Three sides of a motor's extruded housing have shallow ducts that must be closed against chips and coolant dirt. Design the cover; 6,000 are needed a year.

Heights are from the motor axis, widths from the middle of the side.
- The housing is 426 mm long, its face at 96 mm. The cover should lie flush with it.
- Lips leave an opening 41.5 mm to either hand. Behind them, grooves run from 93.0 to 94.6 mm high and reach out to 44.3 mm.
- Ribs in the duct end at 93.0 mm.
- The rear end face has two M3 threads, ±26 mm across and 88.5 mm high. The front end is closed by a flange.
- A round shield of 86.3 mm radius stands on that rear face. Its screw ears reach further out, from 38 mm to either hand.
- It must come off without disturbing anything else.

The cover slides in from the rear and is held by two screws, so the grooves do most of the holding. I stamp it from 1 mm 5052-H32, which takes the bends and suits 6,000 a year.

The band's top has to be at 96 mm but its edges must pass under lips at 94.6 mm. Both edges are therefore joggled down by 1.5 mm at 35 degrees. They then lie between 93.5 and 94.5 mm. At 43.8 mm from the middle they have 0.5 mm of side play.

At the rear a tab folds down over the end face. The joggled edges stop 4.5 mm short of it, so the fold crosses flat sheet only. The tab is cut to an arc of 87.5 mm radius, 1.2 mm clear of the shield. Its two 3.8 mm holes give the M3 screws room for the sliding fit. The die pierces, notches, joggles and cuts off; the tab is folded afterwards, and the cover is painted.

The cover alone doesn't close the duct. The tab ends 35.4 mm from the middle and the duct at 41.5 mm, which leaves a hole 6.1 mm wide and up to 19 mm high at each rear corner. Beyond the arc the tab's lower edge runs straight at 83.5 mm while the duct's floor falls away, so the hole goes on under the tab to the outermost rib, up to 3.5 mm high. A tab wide and deep enough to close all of it would meet the shield's ears, so a plug of closed-cell nitrile foam is glued into the duct at each corner before the cover goes in. It fills the 12 mm between the outermost rib and the duct's side, from the floor to the cover's underside, and runs 25 mm in from the end face. It stays in place when the cover comes off.

The cover also needs end play: at 426 mm from front edge to tab, the full length of the housing, paint or a long cut would hold the tab off the end face. The front edge is therefore cut back by 0.5 mm, which makes it 425.5 mm. The slit this leaves at the flange is no wider than the play in the grooves.

The part in build123d (millimetres):

```python
"""Band cover. x along the motor, z outward from the band's underside. The edges slide under the housing's lips."""

from math import radians, tan
from build123d import *

SIZE = 192
HALF = SIZE / 2
FLANGE_T = 18
HOUSING_END = 444
HOUSING_L = HOUSING_END - FLANGE_T
BAND_U = 36
COVER_T, JOGGLE, JOGGLE_ANGLE, COVER_BEND_R = 1, 1.5, 35, 1
COVER_U, STRIP_SHORT, TAB_U = 43.8, 4.5, 35.4
TAB_SCREW_U, TAB_SCREW_V, TAB_V, TAB_R = 26, 88.5, 83.5, 87.5
TAB_HOLE = 3.8
END_PLAY = 0.5  # between front edge and flange, so that the tab seats on the end face


def rounded(points, plane=Plane.XY):
    """A sketch of the outline with each third number as a radius."""
    with BuildSketch() as shape:
        Polygon(*[p[:2] for p in points], align=None)
        for x, y, radius in (p for p in points if len(p) > 2):
            fillet(shape.vertices().sort_by_distance((x, y, 0))[0], radius)
    return plane * shape.sketch


JOGGLE_U = BAND_U - 0.2  # where the underside of the band turns down

run, shift = JOGGLE / tan(radians(JOGGLE_ANGLE)), COVER_T * tan(radians(JOGGLE_ANGLE / 2))
inner, outer, under = COVER_BEND_R, COVER_BEND_R + COVER_T, HALF - COVER_T
half = [(JOGGLE_U, 0, inner), (JOGGLE_U + run, -JOGGLE, outer), (COVER_U, -JOGGLE), (COVER_U, COVER_T - JOGGLE),
        (JOGGLE_U + run + shift, COVER_T - JOGGLE, inner), (JOGGLE_U + shift, COVER_T, outer)]
with BuildPart() as cover:
    extrude(rounded(half + [(-u, *rest) for u, *rest in half[::-1]], Plane.YZ.offset(END_PLAY)), HOUSING_L - STRIP_SHORT - END_PLAY, dir=(1, 0, 0))
    extrude(rounded([(HOUSING_L - STRIP_SHORT, 0), (HOUSING_L, 0, inner), (HOUSING_L, TAB_V - under), (HOUSING_L + COVER_T, TAB_V - under),
                     (HOUSING_L + COVER_T, COVER_T, outer), (HOUSING_L - STRIP_SHORT, COVER_T)], Plane.XZ), TAB_U, both=True)
    with BuildSketch(Plane.YZ.offset(HOUSING_L)):
        with Locations((0, -under)):
            Circle(TAB_R)  # clears the rear shield
        with Locations((TAB_SCREW_U, TAB_SCREW_V - under), (-TAB_SCREW_U, TAB_SCREW_V - under)):
            Circle(TAB_HOLE / 2)
    extrude(amount=COVER_T, mode=Mode.SUBTRACT)

result = cover.part
```
